- Closes the rear of a servo motor over its encoder and carries the encoder socket. IP54.
- Datum: gasket face z = 0, z backward, shaft axis x = y = 0.
- Gasket: nitrile, on the rim of a 40 mm square shield with two relieved corners. Two arcs on the shield, 36 mm in outside diameter and up to z = 1.1, centre the cover. Two pads on the shield, at the cover's screws, stop it at z = 0.
- Two M2.5 cap screws, 18 mm long, hold it at (−12, 17.4) and (11, −17.4); the heads may not stand out behind.
- The shield's own screw heads, 4.5 mm across, stand up to z = 1.7 at (−16, 13) and (16, −14), outside the seal.
- Inside: spacer 32.2 mm across, up to z = 8.8; on it a board 30 mm across, its parts up to z = 11.8, and a wire harness.
- Socket: seat at y = 21.7, centred x = 10.3, z = 10.1; plate 10.8 (z) × 19 (x); throat 6.4 × 9; M2 screws at (x 3.1, z 12.5) and (x 17.5, z 7.7).
- Room behind: to z = 23.5.
- 50,000 a year.

One die-cast A380 shell combines cover and socket tower, so no joint lies between them. A slide forms the tower and the flat round it. Walls are 1.8 mm at the gasket face, but 1.4 mm under the flat, 1.4 mm outside the pockets for the shield's screw heads and 1.3 mm between those pockets and the hollow, with 0.7° of draft outside and 1.5° inside.

The cover is 16.5 mm deep. Its hollow reaches z = 14.7, which leaves 2.9 mm over the board's tallest part for wires. Notches 2.5 mm deep sink the cap heads flush with the back, and the hollow steps in under them to keep the wall.

The shield's screw heads enter blind pockets, 5.2 mm wide, walled off from the hollow, so those screws stay outside the seal. The pockets run 14 mm deep, because a solid boss there would be far thicker than the walls.

The socket threads are M2, 3.8 mm deep. A boss on the back wall keeps the inner one blind, so no water follows it in. Its sides and underside lean 1.5° too, so that it grows toward that wall: straight, they would have no draft along the core's pull and would drag on the core.

CAD program (build123d, mm):

```python
"""Encoder cover, with z = 0 on the gasket. Names ending in _Z are measured from the motor's flange face, 51.5 in front of that."""

import functools
import math
from build123d import *

FRAME, CORNER_R = 40, 1.3
HOUSING_L, BODY_L = 47.5, 68
RELIEF_WALL, RELIEF_ROOT, RELIEF_FLOOR, RELIEF_R = (10, 20), (13.3, 13.1), (20, 11.3), 4  # relief of two corners
RELIEF_RISE = (1.4, 3.1)
THREADS = {2: (0.4, 1.6), 2.5: (0.45, 2.05), 3: (0.5, 2.5)}
SHIELD_T = 3.2
SHIELD_BACK_Z = HOUSING_L + SHIELD_T
SHIELD_SCREWS = [(-16, 13), (16, -14)]  # unequal, so that the shield fits one way only
CLEAR_M25 = 2.9
GASKET_GAP = 0.8
COVER_Z = SHIELD_BACK_Z + GASKET_GAP
COVER_L, COVER_DRAFT, COVER_EDGE_R = BODY_L - COVER_Z, 0.7, 0.9
COVER_WALL, COVER_BOSS_R, ROOM_DRAFT = 1.8, 3.7, 1.5
HEAD_POCKET_D, HEAD_POCKET_L, HEAD_BOSS_R = 5.2, 14, 3.9  # keeps the shield screws outside the gasket
COVER_SCREWS = [(-12, 17.4), (11, -17.4)]  # unequal, so that the cover fits one way only
NOTCH_W, NOTCH_DEPTH, NOTCH_EDGE_R = 6, 2.5, 0.6
SCALLOP_X, SCALLOP_END_Z, SCALLOP_Y = (-6, -5.3), 66.5, 19.6  # shallow flat round the tower
TOWER_X, TOWER_FROM_Z, TOWER_FOOT_Y, TOWER_TOP_Y, TOWER_R, TOWER_LEAN = (-0.7, 19.8), 56, 13, 21.7, 1.8, 0.2
TOWER_BLEND = [(-0.1, -0.8), (0.25, -0.15), (1, 0.25)]  # height over the flat, and how far in
RELIEF_BLEND = [(-0.9, -0.15), (-0.3, 0.1), (0.3, 0.7)]  # in the corner relief: distance behind the tower's front, and how far out
FEED_X, FEED_Z = 10.3, 61.6
FEED_FIXING = (4.8, 14.4)  # the encoder socket's two screws, on one diagonal
FEED_OPENING = (6.4, 9)
FEED_THREAD_L = 3.8
FEED_BOSS = (4, 5.4)


def turned(points):
    """A half section of (radius, z) points, to be revolved about z."""
    with BuildSketch(Plane.XZ) as section:
        Polygon(*points, align=None)
    return section.sketch


def rounded(size, radius, z=0, at=(0, 0)):
    with BuildSketch(Plane.XY.offset(z)) as face:
        with Locations(at):
            RectangleRounded(*size, radius)
    return face.sketch


def drill_depth(d, thread_l):
    return thread_l + 2 * THREADS[d][0]


def tapped(d, thread_l):
    """A blind tapped hole, from z = 0 downward."""
    r, depth = THREADS[d][1] / 2, drill_depth(d, thread_l)
    with BuildPart() as hole:
        revolve(turned([(0, 0), (d / 2, 0), (d / 2, -thread_l), (r, -thread_l), (r, -depth), (0, -depth - r * math.tan(math.radians(20)))]), Axis.Z)
    return hole.part


def relief_section(z, rise, out=0):
    """Section of the corner relief; the cover has it at rise 1, and out moves it toward the corner."""
    wall, root, floor = Vector(RELIEF_WALL), Vector(RELIEF_ROOT), Vector(RELIEF_FLOOR)
    with BuildSketch(Plane.XY.offset(z)) as section:
        with Locations(Vector(RELIEF_RISE) * rise + Vector(out, out)):
            Polygon(root, root + (floor - root) * 1.5, (FRAME, FRAME), root + (wall - root) * 1.5, align=None)
        fillet(section.vertices().sort_by_distance((0, 0, 0))[0], RELIEF_R)
    return section.sketch


@functools.cache
def rear_outline():
    """The square with two relieved corners that shield, gasket and cover share."""
    relief = relief_section(0, 1)
    with BuildSketch() as outline:
        RectangleRounded(FRAME, FRAME, CORNER_R)
        with PolarLocations(0, 2):
            add(relief, mode=Mode.SUBTRACT)
    return outline.sketch


def room_outline(boss_r, inset=0):
    """The inside of the cover, round the bosses of its own screws and of the shield's."""
    outline = rear_outline()
    with BuildSketch() as room:
        add(outline)
        offset(amount=-COVER_WALL - inset, kind=Kind.INTERSECTION)
        with Locations(*COVER_SCREWS):
            Circle(boss_r, mode=Mode.SUBTRACT)
        with Locations(*SHIELD_SCREWS):
            Circle(HEAD_BOSS_R + inset, mode=Mode.SUBTRACT)
        add(room.faces().sort_by(SortBy.AREA)[-1], mode=Mode.REPLACE)  # the corners behind the bosses stay solid
        offset(amount=-1, kind=Kind.INTERSECTION)
        offset(amount=1)
    return room.sketch


TOWER_FACE = Plane((FEED_X, TOWER_TOP_Y, FEED_Z - COVER_Z), x_dir=(0, 0, 1), z_dir=(0, 1, 0))
FEED_SCREWS = [(-j * FEED_FIXING[0] / 2, j * FEED_FIXING[1] / 2) for j in (-1, 1)]


@functools.cache
def cover_body():
    """The outside of the cover; z = 0 is the face on the gasket."""
    outline, back = rear_outline(), COVER_L

    def tower_section(y, lean):
        front, (x0, x1) = TOWER_FROM_Z - COVER_Z + lean, TOWER_X
        with BuildSketch(Plane.ZX.offset(y)) as section:
            with Locations(((front + back) / 2, (x0 + x1) / 2)):
                RectangleRounded(back - front, x1 - x0 - 2 * lean, TOWER_R - lean)
        return section.sketch

    with BuildPart() as blend:  # round the tower's foot
        loft([tower_section(SCALLOP_Y + rise, lean) for rise, lean in TOWER_BLEND], ruled=True)
        with Locations((RELIEF_WALL[0] + 2.7, 0, SCALLOP_END_Z - COVER_Z)):
            Box(FRAME, 2 * FRAME, FRAME, align=(Align.MAX, Align.CENTER, Align.MAX), mode=Mode.INTERSECT)
    with BuildPart() as root:  # and where the tower stands in the corner relief
        with Locations((RELIEF_WALL[0], TOWER_FOOT_Y, TOWER_FROM_Z - COVER_Z + RELIEF_BLEND[0][0])):
            Box(TOWER_X[1] - TOWER_R - RELIEF_WALL[0], SCALLOP_Y - TOWER_FOOT_Y, RELIEF_BLEND[-1][0] - RELIEF_BLEND[0][0], align=Align.MIN)
        loft([relief_section(TOWER_FROM_Z - COVER_Z + z, 1, out) for z, out in RELIEF_BLEND], ruled=True, mode=Mode.SUBTRACT)
    with BuildPart() as notches:
        with BuildSketch(Plane.XY.offset(back - NOTCH_DEPTH)):
            for x, y in COVER_SCREWS:
                SlotCenterPoint((x, y * 1.2), (x, y), NOTCH_W)
        extrude(amount=NOTCH_DEPTH, taper=-2)
        with Locations((0, 0, back)):
            Box(2 * FRAME, 2 * FRAME, 1, align=(Align.CENTER, Align.CENTER, Align.MIN))
        fillet([e for e in notches.edges().filter_by_position(Axis.Z, back - 0.01, back + 0.01) if e.length < FRAME], NOTCH_EDGE_R)
    with BuildPart() as body:
        extrude(outline, back, taper=COVER_DRAFT)
        fillet(body.edges().group_by(Axis.Z)[-1], COVER_EDGE_R)
        with BuildSketch(Plane.ZX.offset(SCALLOP_Y)) as scallop:
            Polygon((-1, SCALLOP_X[0]), (SCALLOP_END_Z - COVER_Z, SCALLOP_X[1]), (SCALLOP_END_Z - COVER_Z, FRAME / 2), (-1, FRAME / 2), align=None)
            fillet(scallop.vertices().group_by(Axis.X)[-1].sort_by(Axis.Y)[0], TOWER_R)
        extrude(amount=1, mode=Mode.SUBTRACT)
        loft([tower_section(TOWER_FOOT_Y, 0), tower_section(TOWER_TOP_Y, TOWER_LEAN)])
        add([blend.part, root.part])
        add(notches.part, mode=Mode.SUBTRACT)
    return body.part


@functools.cache
def cover_room():
    """The hollow of the cover, stepped in under the screw notches"""
    step = COVER_L - NOTCH_DEPTH - COVER_WALL
    lower, upper = room_outline(COVER_BOSS_R), room_outline(NOTCH_W / 2 + COVER_WALL, 0.5)
    with BuildPart() as room:
        extrude(lower, step, taper=ROOM_DRAFT)
        extrude(Plane.XY.offset(step) * upper, NOTCH_DEPTH, taper=2 * ROOM_DRAFT)
        fillet(room.edges().group_by(Axis.Z)[-1], 0.6)
        # A boss on the back wall keeps the encoder socket's inner thread blind; it grows toward that wall, so that the core draws
        z, x = FEED_SCREWS[0]
        boss = rounded(FEED_BOSS, 1, FEED_Z - COVER_Z + z - FEED_BOSS[0] / 2, (FEED_X + x, TOWER_TOP_Y - FEED_BOSS[1] / 2))
        extrude(boss, COVER_L / 2, taper=-ROOM_DRAFT, mode=Mode.SUBTRACT)
    return room.part


def tower_opening():
    """The way from the encoder socket into the cover"""
    with BuildPart() as opening:
        extrude(TOWER_FACE * rounded(FEED_OPENING, 1.2), TOWER_FOOT_Y - TOWER_TOP_Y, taper=2)
    return opening.part


def head_pockets(stock=0):
    """Blind pockets over the heads of the shield screws"""
    lean = math.tan(math.radians(2))
    with BuildPart() as pockets:
        with Locations(*[(x, y, -stock) for x, y in SHIELD_SCREWS]):
            Cone(HEAD_POCKET_D / 2 + lean * stock, HEAD_POCKET_D / 2 - lean * HEAD_POCKET_L, HEAD_POCKET_L + stock, align=(Align.CENTER, Align.CENTER, Align.MIN))
    return pockets.part


body, room, opening, pockets, hole = cover_body(), cover_room(), tower_opening(), head_pockets(), tapped(2, FEED_THREAD_L)
with BuildPart() as cover:
    add(body)
    add([room, opening, pockets], mode=Mode.SUBTRACT)
    with Locations(*COVER_SCREWS):
        Hole(CLEAR_M25 / 2)
    with Locations(TOWER_FACE), Locations(*FEED_SCREWS):  # threads for the encoder socket
        add(hole, mode=Mode.SUBTRACT)

result = cover.part
```
